In a hand pipette, made 50,000 times a year with one such rod each, this rod carries the thumb's push from a stem down to the piston and travels between an upper and a lower stop. Measured from the upper stop, which is the flat lower end of a hollow screw, the rod is fitted from below and slides in the screw's bore, 3.1 mm wide for 17 mm and 3.5 mm up to 46 mm; it ends in the stem's blind 2.76 mm bore, from 65.1 to 73.5 mm up. The piston's 3.2 mm pusher rests 1.5 mm below the stop, a washer with a 3.5 mm bore lies 14.26 mm below it at full volume, and the rod must follow that washer 2 mm down through a 6 mm opening, under a thumb load of up to 40 N that may act 9.5 mm off the axis, at 5 to 40 °C.

The rod needs a shoulder that stops against the screw above and the washer below, on a shank slim enough for the screw. I upset it from 3 mm stainless wire, which slides in the 3.1 mm bore with 0.05 mm a side.

The head is 5.4 mm across, so it overlaps the washer's 3.5 mm bore and still clears the 6 mm opening by 0.3 mm a side. At 1.5 mm thick it uses 1.6 wire diameters of length, which one blow can form.

The upper 8.5 mm is reduced to 2.8 mm. A knurl rolled there still passes the guide bore when the rod goes in from below, and it presses into the stem's 2.76 mm bore.

That end is the weakest section. An off-centre thumb gives 40 × 9.5 = 380 N·mm, and 380/2.16 mm³ = 176 MPa, against about 500 MPa yield for drawn wire.

The model, in CadQuery:

```python
"""Plunger rod, head down. Z = 0 is the head's underside, 1.5 mm below the upper stop; the head's shoulder meets that stop at Z = 1.5."""

import cadquery as cq

ROD_D, ROD_L, HEAD_D, HEAD_H, KNURL_D, KNURL_L = 3, 75, 5.4, 1.5, 2.8, 8.5  # the knurled end passes the screw's guide bore

rod = (
    cq.Workplane("XZ")
    .polyline([
        (0, 0), (HEAD_D / 2, 0), (HEAD_D / 2, HEAD_H), (ROD_D / 2, HEAD_H),
        (ROD_D / 2, ROD_L - KNURL_L - 0.4), (KNURL_D / 2, ROD_L - KNURL_L),
        (KNURL_D / 2, ROD_L - 0.4), (KNURL_D / 2 - 0.3, ROD_L), (0, ROD_L),
    ])
    .close()
    .revolve(360, (0, 0, 0), (0, 1, 0))
    .edges(cq.selectors.RadiusNthSelector(-1))
    .fillet(0.25)
)

result = rod
```
